Two levers of a glass clamp share a hinge; forcing their tails apart shuts the jaws, and this hand-turned part does the forcing. It stands 22 mm behind the hinge, between flat tails 14 mm wide and 21 mm apart when shut. The lower tail holds an M4 nut that stands 2 mm above its surface, while the upper tail is plain. Up to 52 N presses on it, and to open the clamp the tails must come 2.3 mm closer without the part being taken out. Two thousand a year are wanted, for use among solvent drips.

A screw that pushes with its plain end locks the jaws wherever it is set. It is turned in one piece from stainless 303, which cuts cleanly and stands the solvents.

Below, an M4 thread 9 mm long fills the nut. Above, a plain 4 mm pin with a chamfered end bears on the upper tail. Between them is a disc 15 mm across and 5 mm thick. It stands 0.5 mm out on each side of the 14 mm tails, enough for a fingertip to roll it.

Opening takes three and a half turns: 3.5 × 0.7 = 2.45 mm, just over the 2.3 mm asked. With the clamp shut there are 6.5 mm between disc and nut, so the disc never lands on it.

The thinnest place is the 3 mm relief behind the thread. There 52 N gives 52 / 7.1 = 7.3 MPa, so handling, and not strength, sets the sizes.

CAD program (build123d, mm):

```python
"""Jack screw."""

from math import acos, sin, tan
from build123d import *

FORK_GAP = 21
JACK = [(0, -12.5), (1.5, -12.5), (2, -12), (2, -3.5), (1.5, -3.5), (1.5, -2), (7, -2), (7.5, -1.5), (7.5, 2.5), (7, 3), (2, 3), (2, 10), (1.5, FORK_GAP / 2), (0, FORK_GAP / 2)]
FACING = Rot(90, 0, 0)


def spans(points):
    """A profile as lines (a, b) and arcs (a, middle, b), with its corners rounded."""
    out, last = [], None
    for k, p in enumerate(points):
        here = Vector(*p[:2])
        if len(p) == 3:
            a, b = ((Vector(*points[i % len(points)][:2]) - here).normalized() for i in (k - 1, k + 1))
            half = acos(a.dot(b)) / 2
            start, end = here + a * (p[2] / tan(half)), here + b * (p[2] / tan(half))
            out += [(last, start)] * (last is not None) + [(start, here + (a + b).normalized() * (p[2] / sin(half) - p[2]), end)]
            last = end
        else:
            out += [(last, Vector(*p[2:]), here) if len(p) == 4 else (last, here)] * (last is not None)
            last = here
    return [s for s in out if (s[0] - s[-1]).length > 1e-6]


def outline(points):
    runs = spans(points)
    runs += [(runs[-1][-1], runs[0][0])] * ((runs[-1][-1] - runs[0][0]).length > 1e-6)
    face = Face(Wire([Edge.make_line(*s) if len(s) == 2 else Edge.make_three_point_arc(*s) for s in runs]))
    return face if face.normal_at().Z > 0 else -face


def turn(profile, mode=Mode.ADD, at=Location()):
    """Revolves a closed profile about z."""
    return add(at * Solid.revolve(FACING * outline(profile), 360, Axis.Z), mode=mode)


profile = JACK

with BuildPart() as piece:
    turn(profile)

result = piece.part
```
